Inside a prosthetic hand, one frame ties four fingers and the thumb to the wrist; 300 a year. x runs from the wrist to the fingers, y to the little finger, z to the back. The wrist plug seats at x 3 with an 11 mm pilot and four M3 screws at 8.5 mm radius. Finger axles lie at (96.5, ±38.2, 4.3) and (98.8, ±12.8, 5.5), fanned outward by 6 and 2 degrees and rolled by half that. Each finger's flat back is 17 mm behind its axle, with M2.5 threads 5.3 above it at ±2.5, and a 7 mm cable plug to pass. The thumb's bracket hangs at z -5 on M3 screws at x 41.25, y -32 and -19. Printed shells clamp the frame between z -5 and -2 by M2.5 screws at (12, ±13), (59, ±13) and (70.5, ±24). A circuit board rests at z 2 on M2 screws at (21.5, ±13.5) and (51, ±21). 147 N may hang in the fingers at x 92.

All seats must keep their angles to each other under load, so I mill the frame in one piece from 7075 plate. A 3 mm floor between the shells carries a 4 mm bar across the finger seats and a 5 mm platform for the wrist plug.

The floor alone would bend at the wrist, where it is narrow and has a window for the wrist's leads. Two ribs, 4 wide and 6 deep, run below it from the platform nearly to the bar. At x 8 the moment is 147 x 84 = 12.3 N m, and floor strips and ribs together see about 97 MPa, far below what 7075 bears.

Each finger seat has two 2.7 mm screw holes and a 7.5 mm window, so a finger comes off with its cable. Four posts lift the board to z 2. The shell screws pass 2.9 mm holes, because printed shells scatter. Floor and ribs are open to cutters from the two sides, and the finger seats are drilled in a jig. Where the ribs and the floor's edges meet the platform at x 8, no end mill could cut sharp inside corners, and the stress is highest there. So the ribs run into the platform with a radius of 2.1 mm, like the corners of the window, and the floor's edges with 3.2 mm, like the floor's other inside corners; there is room for both beside the shells' screw bosses. The 97 MPa leave these rounds out.

The part in CadQuery (millimetres):

```python
"""Chassis."""

import cadquery as cq
import math

SEATS = {"index": (96.5, -38.2, 4.3, -6), "middle": (98.8, -12.8, 5.5, -2), "ring": (98.8, 12.8, 5.5, 2), "little": (96.5, 38.2, 4.3, 6)}  # knuckle x, y, z and fan
ARCH = 0.5  # degrees of roll for each degree of fan
CLEAR = {2: 2.2, 2.2: 2.4, 2.5: 2.7, 3: 3.4, 4: 4.3}  # holes for screws
SHELL_CLEAR = {2: 2.4, 2.5: 2.9}  # ISO 273 medium, for the screws of the printed shells, whose hole spacing scatters by 0.3
BASE_BACK = -17
CORNER_R = 2.1  # corners of the window for the wrist's leads, and between ribs and platform
BASE_SCREWS = [(-2.5, 5.3), (2.5, 5.3)]
WINDOW_AT, WINDOW_D = (0.7, -2.2), 7.5  # passes a digit's plug
BRACKET_X = (36.5, 46)
BRACKET_SCREWS = [(sum(BRACKET_X) / 2, y) for y in (-32, -19)]
FLOOR_Z, WALL_X, WALL_HALF, BAR_T, BAR_TOP = (-5, -2), (3, 8), 13, 4, 13.6  # chassis
FLOOR_OUTLINE = [(70, -38), (36.5, -38), (36.5, -19), (12, -19), (8, -WALL_HALF), (3, -WALL_HALF), (3, WALL_HALF), (8, WALL_HALF), (12, 19), (42, 37), (70, 38)]
FLOOR_WINDOWS, FLOOR_WINDOW_D = [(35, 23), (64, 32), (64, -32)], (12, 7, 7)
RIB_Y, RIB_W, RIB_END, RIB_Z = 7, 4, 68, -11
SHELL_SCREWS, BAND_SCREWS = [(12, -13), (12, 13), (59, -13), (59, 13)], [(70.5, -24), (70.5, 24)]
MAIN_BOARD_Z = 2
POST_D = 5
MAIN_BOARD_HOLES = [(21.5, -13.5), (21.5, 13.5), (51, -21), (51, 21)]
PLUG_PILOT_D = 11
PILOT_RUN_OUT = 0.3
PLUG_SCREW_R = 8.5

SEAT = {name: cq.Location((x, y, z), (0, 0, 1), fan) * cq.Location((0, 0, 0), (1, 0, 0), -ARCH * fan) for name, (x, y, z, fan) in SEATS.items()}


def bar_edge(x):
    """The line across the four finger seats, x in front of their knuckles."""
    spans = zip(SEATS.values(), ((-5.2, 8), (-8, 8), (-8, 8), (-8, 5.2)))
    return [(cq.Location((at_x, at_y, 0), (0, 0, 1), fan) * cq.Location((x, y, 0))).toTuple()[0][:2] for (at_x, at_y, _, fan), span in spans for y in span]


def floor():
    front, back = bar_edge(BASE_BACK), bar_edge(BASE_BACK - BAR_T)
    rounded = [FLOOR_OUTLINE[k] for k in (0, 2, 4, 7, -1)]
    return (
        cq.Workplane("XY", origin=(0, 0, FLOOR_Z[0]))
        .polyline(FLOOR_OUTLINE + [back[-1], *front[::-1], back[0]])
        .close()
        .extrude(FLOOR_Z[1] - FLOOR_Z[0])
        .edges("|Z")
        .filter(lambda e: any(math.dist(e.Center().toTuple()[:2], p) < 0.01 for p in rounded))
        .fillet(3.2)
    )


def knuckle_bar():
    return (
        cq.Workplane("XY", origin=(0, 0, FLOOR_Z[1]))
        .polyline(bar_edge(BASE_BACK) + bar_edge(BASE_BACK - BAR_T)[::-1])
        .close()
        .extrude(BAR_TOP - FLOOR_Z[1])
    )


def platform(height):
    """The wrist platform, from its foot up."""
    return (
        cq.Workplane("XY")
        .box(WALL_X[1] - WALL_X[0], 2 * WALL_HALF, height, centered=(False, True, False))
        .translate((WALL_X[0], 0, RIB_Z))
    )


def ribs():
    """The ribs and the foot of the platform, with rounds between them that an end mill can cut."""
    height = FLOOR_Z[0] - RIB_Z
    return (
        cq.Workplane("XY", origin=(0, 0, RIB_Z))
        .pushPoints([((WALL_X[0] + 1 + RIB_END) / 2, y) for y in (-RIB_Y, RIB_Y)])
        .slot2D(RIB_END - WALL_X[0] - 1, RIB_W)
        .extrude(height)
        .union(platform(height))
        .edges("|Z")
        .edges(cq.selectors.BoxSelector((WALL_X[1] - 0.1, -RIB_Y - RIB_W, RIB_Z), (WALL_X[1] + 0.1, RIB_Y + RIB_W, FLOOR_Z[0])))
        .fillet(CORNER_R)
    )


def wrist_window():
    """Room in the floor for the bend of the wrist's leads."""
    return (
        cq.Workplane("XY")
        .box(10, 2 * RIB_Y - RIB_W, -FLOOR_Z[0], centered=(False, True, False))
        .edges("|Z")
        .fillet(CORNER_R)
        .translate((WALL_X[1], 0, FLOOR_Z[0]))
    )


posts = (
    cq.Workplane("XY", origin=(0, 0, FLOOR_Z[1]))
    .pushPoints(MAIN_BOARD_HOLES)
    .circle(POST_D / 2)
    .extrude(MAIN_BOARD_Z - FLOOR_Z[1])
)
chassis = floor().union(knuckle_bar()).union(platform(BAR_TOP - RIB_Z)).union(ribs()).union(posts)

for places, d in (
    (MAIN_BOARD_HOLES, 2),  # M2
    (SHELL_SCREWS + BAND_SCREWS, SHELL_CLEAR[2.5]),
    (BRACKET_SCREWS, CLEAR[3]),
    *(([at], d) for at, d in zip(FLOOR_WINDOWS, FLOOR_WINDOW_D)),
):
    chassis = chassis.cut(
        cq.Workplane("XY", origin=(0, 0, RIB_Z - 1)).pushPoints(places).circle(d / 2).extrude(BAR_TOP - RIB_Z + 2)
    )

base_holes = (
    cq.Workplane("YZ", origin=(BASE_BACK, 0, 0))
    .pushPoints(BASE_SCREWS)
    .circle(CLEAR[2.5] / 2)
    .moveTo(*WINDOW_AT)
    .circle(WINDOW_D / 2)
    .extrude(BAR_T + 0.5, both=True)
)
for seat in SEAT.values():
    chassis = chassis.cut(cq.Workplane(obj=base_holes.val().moved(seat)))

plug_holes = (
    cq.Workplane("YZ")
    .circle(PLUG_PILOT_D / 2)
    .polarArray(PLUG_SCREW_R, 0, 360, 4)
    .circle(3 / 2)  # M3
    .extrude(WALL_X[1] + PILOT_RUN_OUT)
)
chassis = chassis.cut(plug_holes).cut(wrist_window())

result = chassis
```
